Needed: the edge on which a loose-lying wheelchair ramp rests on the landing, 2,000 a year.

Datum: x toward this end from mid-leaf, z from the leaf's underside.

1. It fits a metal nose whose top runs from x = 675, z = 3.3 to x = 712, z = -12.5, and whose underside runs from z = -7 to -16.5 over the same length.
2. The nose has dovetail grooves, 4.3 mm at the neck, 7.3 mm at the base and 2.35 mm deep: one above at x = 681, one below at x = 692.
3. Neighbours close both ends, 319.5 mm apart. The one at the leaf's inner edge comes off with two screws. The tread's surface arrives at x = 675, z = 4.65.
4. The leaf slopes at 4 to 14°, and up to 1,226 N comes down here. The ramp must not slide, or rock when a wheel is on its tip.
5. Castors must roll over it.
6. It must be replaceable by hand, and stand sun and rain.

Grip on a wet landing and a soft tip both call for rubber. EPDM stands sun and rain, and the constant section is extruded and cut to 318.9 mm.

The lip wraps the nose with 2.5 mm of rubber above and below, measured along z (2.3 and 2.4 mm square to the nose). Its sole begins under the nose's end, at x = 712, so the load passes straight from metal to landing. Only 13 mm of solid rubber reaches beyond, too soft to act as a lever under a wheel. The sole there slopes at 1:6 to lie flat in the middle of the slope range. The tip is 3.5 mm thick with rounded edges, which a castor climbs easily.

At the tread the top starts flush, and the rubber reaches its full 2.5 mm after 4 mm. Two keys, 7 mm wide on 4 mm necks, slide into the grooves with 0.15 mm of play, so no glue is needed.

CAD program (OpenSCAD, mm):

```openscad
/*
Wide upper lip. A rubber sleeve that fills out the nose of a metal wedge. It slides into both dovetail grooves, and the neighbours at its ends shut it in.

It is drawn with x toward this end, and the last line mirrors it to its place at negative x. y runs inward from the leaf's outer edge.
*/

$fn = 96;

LENGTH = 1450;
WIDTH = 695;
GRADIENT = 1 / 6;
FOLD_Y = 12;  // the fold lies off centre, so that the narrow leaf folds inside the wide leaf's curb
WIDE = WIDTH / 2 + FOLD_Y;
PLAY = 0.3;
DECK_T = 0.76;
BOTTOM_T = 0.46;
CORE_T = 20;
TREAD_T = 0.5;
WALL = 1.3;  // wall of the profiles along the leaf's edges
EDGE_R = 0.5;  // radius of the keys' corners
BOND = 0.1;  // glue line under each skin
JAW_GLUE = 0.15;  // glue line between each skin and the jaws
BOTTOM_Z = WALL + JAW_GLUE;
CORE_Z = BOTTOM_Z + BOTTOM_T + BOND;
CORE_TOP = CORE_Z + CORE_T;
DECK_Z = CORE_TOP + BOND;
TAPER = 11.5;
BORDER = 20;
FIELD = BORDER + PLAY;
CREASE_X = 583;
LIP_X = 675;
TIP_X = LENGTH / 2;
HEEL_X = 686;
TOE_X = 712;
BELLY_Z = -7;  // the solid nose's underside at the root
NOSE_T = 4;  // the solid nose's thickness at the toe
LIP_T = 2.5;
TIP_T = 3.5;
LIP_BEVEL = 4;
TOE_Z = -19;
KEY_X = [681, 692];
KEY_NECK = 4;
KEY_W = 7;
KEY_H = 2.2;
ROOT_R = 0.8;

// Height on the taper of what lies at z along the flat deck.
function taper(x, z = CORE_TOP) = z - (x - CREASE_X) * tan(TAPER);

// Height of the lip's sole from the toe on, where it lies flat on the landing at 1:6.
function sole(x) = TOE_Z - (x - TOE_X) * GRADIENT;

function height(line, x) =
    let (a = line[0], b = line[1])
    a.y + (b.y - a.y) * (x - a.x) / (b.x - a.x);

// The corners of a key that holds the lip on its wedge's nose.
function dovetail(line, x, turn) =
    let (
        neck = KEY_NECK / 2,
        wide = KEY_W / 2,
        z = height(line, x),
        angle = turn + atan(height(line, x + 1) - z)
    )
    [for (p = [[neck, 0], [wide, KEY_H], [-wide, KEY_H], [-neck, 0]])
        [x + p.x * cos(angle) - p.y * sin(angle), z + p.x * sin(angle) + p.y * cos(angle), EDGE_R]];

function unit(v) = v / norm(v);

// The points that draw corner p between its neighbours a and b: an arc if p has a radius.
function corner(a, p, b) =
    len(p) == 2 ? [p] :
    let (
        tip = [p.x, p.y],
        r = p[2],
        u = unit([a.x, a.y] - tip),
        v = unit([b.x, b.y] - tip),
        half = acos(u * v) / 2,
        centre = tip + unit(u + v) * r / sin(half),
        start = tip + u * r / tan(half) - centre,
        from = atan2(start.y, start.x),
        sweep = (cross(u, v) > 0 ? -1 : 1) * (180 - 2 * half),
        steps = ceil($fn * abs(sweep) / 360)
    )
    [for (i = [0 : steps])
        let (angle = from + sweep * i / steps)
        centre + r * [cos(angle), sin(angle)]];

function rounded(points) =
    let (n = len(points))
    [for (i = [0 : n - 1])
        each corner(points[(i + n - 1) % n], points[i], points[(i + 1) % n])];

top = [[LIP_X, taper(LIP_X) + LIP_T], [TOE_X, TOE_Z + NOSE_T + 2 * LIP_T]];
wedge_top = [[LIP_X, taper(LIP_X)], [TOE_X, top[1].y - LIP_T]];
under = [[LIP_X, BELLY_Z], [TOE_X, TOE_Z + LIP_T]];

// a corner's third number is its radius
outside = [
    [HEEL_X, height(under, HEEL_X)],
    [HEEL_X + LIP_T, height(under, HEEL_X + LIP_T) - LIP_T],
    [TOE_X, TOE_Z],
    [TIP_X, sole(TIP_X), TIP_T / 3],
    [TIP_X, sole(TIP_X) + TIP_T, TIP_T / 3],
    top[1],
    [LIP_X + LIP_BEVEL, height(top, LIP_X + LIP_BEVEL)],
    [LIP_X, taper(LIP_X, DECK_Z + DECK_T + TREAD_T)],  // it starts flush with the tread
];
inside = [
    wedge_top[0],
    each dovetail(wedge_top, KEY_X[0], 180),
    [each wedge_top[1], ROOT_R],
    [each under[1], ROOT_R],
    each dovetail(under, KEY_X[1], 0),
];
section = concat(outside, inside);

module lip() {
    translate([0, WIDE - FIELD, 0])
        rotate([90, 0, 0])
            linear_extrude(WIDE - 2 * FIELD)
                polygon(rounded(section));
}

mirror([1, 0, 0]) lip();
```
